A push rod that tilts a robot's forearm has an eye at each end, held in a fork. This part is the axle of that joint. All positions run along the axle from the eye's middle.

- Fork ears: from 37 to 65 mm on both sides, bored 45 mm.
- Two tapered roller bearings of 35 mm bore and a spacer fill the eye from -22 to +22. The first needs a shoulder 41 mm across, and free space for its cage as far as -26.
- A lip seal for a 45 mm shaft runs between -33 and -26.
- A loose sleeve, 35 bore and 45 outside, covers +22 to +66. A disc on its end must clamp sleeve and bearings.
- A plate on the ear's outer face at -65 holds the axle.
- It is fitted from the negative side.
- The rod pulls and pushes with up to 41 kN.
- Yearly need: 1000.

With 41.4 kN on the rod, each ear takes 20.7 kN. The middle of an ear lies 38 mm from the middle of its bearing, so the axle bends with 787 N·m. On a 35 mm section (4209 mm³) that is 187 MPa, reversing with every stroke. Mild steel would leave little reserve, so the pin is 42CrMo4, turned from bar, quenched and tempered, then ground.

It is stepped one way only, so it slides in from one side. A 44.98 collar fills the first ear and carries the seal. A 41 mm shoulder, 4 long, stops the bearing and clears its cage. The 35 mm journal then runs to the end.

The pin is 130 long. It stops 1 mm short of the sleeve's end, so the disc clamps the stack and not the pin. Each end has an M10 thread 24 deep: one for the disc, one for the holding plate.

The model, in FreeCAD:

```python
"""Rod pin."""

import math
import FreeCAD as App
import Part
from FreeCAD import Vector

PITCH = {3: 0.5, 4: 0.7, 5: 0.8, 6: 1, 8: 1.25, 10: 1.5, 12: 1.75, 20: 2.5}
LEAD_IN = 1
EDGE_BREAK = 0.5

SMALL = {"bore": 35, "shoulder": 41, "collar": 45, "end_screw": 10}  # 32007 tapered roller bearings
CAGE_ROOM = 4
SPIGOT = 6
EYE_HALF = 28
PIN_THREAD = 24
FORK_OUTSIDE = 65


def pin_shape(pivot, start, half, end):
    """Collar for the seal, shoulder and journal, for an eye that is 2 x half wide."""
    collar = (pivot["collar"] - 0.02) / 2
    shoulder = pivot["shoulder"] / 2
    journal = pivot["bore"] / 2
    collar_end = SPIGOT - half - CAGE_ROOM
    shoulder_end = SPIGOT - half
    points = [
        (0, start),
        (collar - EDGE_BREAK, start),
        (collar, start + EDGE_BREAK),
        (collar, collar_end - EDGE_BREAK),
        (collar - EDGE_BREAK, collar_end),
        (shoulder, collar_end),
        (shoulder, shoulder_end - EDGE_BREAK),
        (shoulder - EDGE_BREAK, shoulder_end),
        (journal, shoulder_end),
        (journal, end - LEAD_IN),
        (journal - LEAD_IN, end),
        (0, end),
        (0, start),
    ]
    section = Part.Face(Part.makePolygon([Vector(r, 0, z) for r, z in points]))
    return section.revolve(Vector(0, 0, 0), Vector(0, 0, 1), 360)


def tap_drill(size):
    return math.ceil(round((size - PITCH[size]) * 10, 3)) / 10


def tapped(piece, at, direction, size, depth):
    """Blind tapped hole: the core hole runs three pitches past the thread."""
    core = Part.makeCylinder(tap_drill(size) / 2, depth + 3 * PITCH[size], at, direction)
    thread = Part.makeCylinder(size / 2, depth, at, direction)
    return piece.cut(core).cut(thread)


pin = pin_shape(SMALL, -FORK_OUTSIDE, EYE_HALF, 65)
pin = tapped(pin, Vector(0, 0, 65), Vector(0, 0, -1), SMALL["end_screw"], PIN_THREAD)
pin = tapped(pin, Vector(0, 0, -FORK_OUTSIDE), Vector(0, 0, 1), SMALL["end_screw"], PIN_THREAD)

result = pin
Part.show(result)
```
